Design the upright wall of a copper stock pot. Heights are from the range surface; angles are about the pot's axis, from the front.

- Below: a base with a turned-up edge, 358 mm outside diameter, ending at 10 mm. It will be made to the wall's thickness and joined watertight.
- Above: a loose lid whose skirt, 360.5 mm in bore, slides down outside the wall. The rim's top is at 362.2 mm and seats in the lid's inside corner, of 4 mm radius.
- Two cast handles, at 0° and 180°, each held by three rivets with 6.35 mm shanks, at 194 mm height and at −18°, 0° and +18° from the handle's middle. Holes in the handles are 6.5 mm.
- At worst each rivet of one handle pulls outward with 560 N and the wall must not yield.
- Wall mass: 10 kg at most.
- Hot, acid food inside; the surface must be renewable.
- 300 a year.

The rivet pull decides the wall. I estimate about 110 MPa of bending around the holes in 2.5 mm sheet, to be proved by a pull test; half-hard copper yields at about 180 MPa. At 2 mm the stress rises to about 170 MPa, and at 3 mm the wall weighs 10.5 kg, over its limit. So it is 2.5 mm, half-hard, and weighs 8.8 kg.

I roll it from a flat strip, which keeps that thickness and temper away from the welds, and TIG weld one upright seam a quarter turn from the handles, so its heat does not soften the loaded copper.

The wall is a plain cylinder, 358 mm outside, which leaves the lid 1.25 mm a side. A beaded rim would foul the skirt, so the rim is plain, with both edges rounded by 0.6 mm for the lid and the hand.

The six 6.5 mm holes are drilled through the handles after welding, so they line up. Tin is wiped inside and over the rim after riveting.

CAD program (FreeCAD, mm):

```python
"""Body."""

import math

import FreeCAD as App
import Part
from FreeCAD import Vector

BODY_R = 179
WALL = 2.5
BODY_CORNER = 2 * WALL  # inside radius
BASE_H = BODY_CORNER + 2 * WALL
EDGE_ROUND = 0.6  # on the rim and on the skirt's edge
LID_T = 2  # thick enough to countersink
LID_PLAY = 1.25  # a side
SKIRT, SKIRT_Z = 34, 331  # depth, and height of its lower edge
LID_CORNER = 2 * LID_T  # inside radius
CORNER_Z = SKIRT - LID_T - LID_CORNER
SEAT_R = LID_CORNER - EDGE_ROUND
OVERLAP = CORNER_Z + EDGE_ROUND + math.sqrt(SEAT_R**2 - (SEAT_R - LID_PLAY) ** 2)  # the rim seats in the corner
BODY_H = SKIRT_Z + OVERLAP
SIDES = (0, 180)
PLATE_Z = 194
BODY_RIVETS = (-18, 0, 18)  # degrees round the wall
BODY_HOLE = 6.5


base = Vector(0, 0, BASE_H)
body = Part.makeCylinder(BODY_R, BODY_H - BASE_H, base).cut(
    Part.makeCylinder(BODY_R - WALL, BODY_H - BASE_H, base)
)
rim = [e for e in body.Edges if e.CenterOfMass.z > BODY_H - EDGE_ROUND]
body = body.makeFillet(EDGE_ROUND, rim)

rivet_hole = Part.makeCylinder(
    BODY_HOLE / 2, 3 * WALL, Vector(0, -BODY_R - WALL, PLATE_Z), Vector(0, 1, 0)
)
for side in SIDES:
    for angle in BODY_RIVETS:
        body = body.cut(rivet_hole.rotated(Vector(0, 0, 0), Vector(0, 0, 1), side + angle))

result = body
Part.show(result)
```
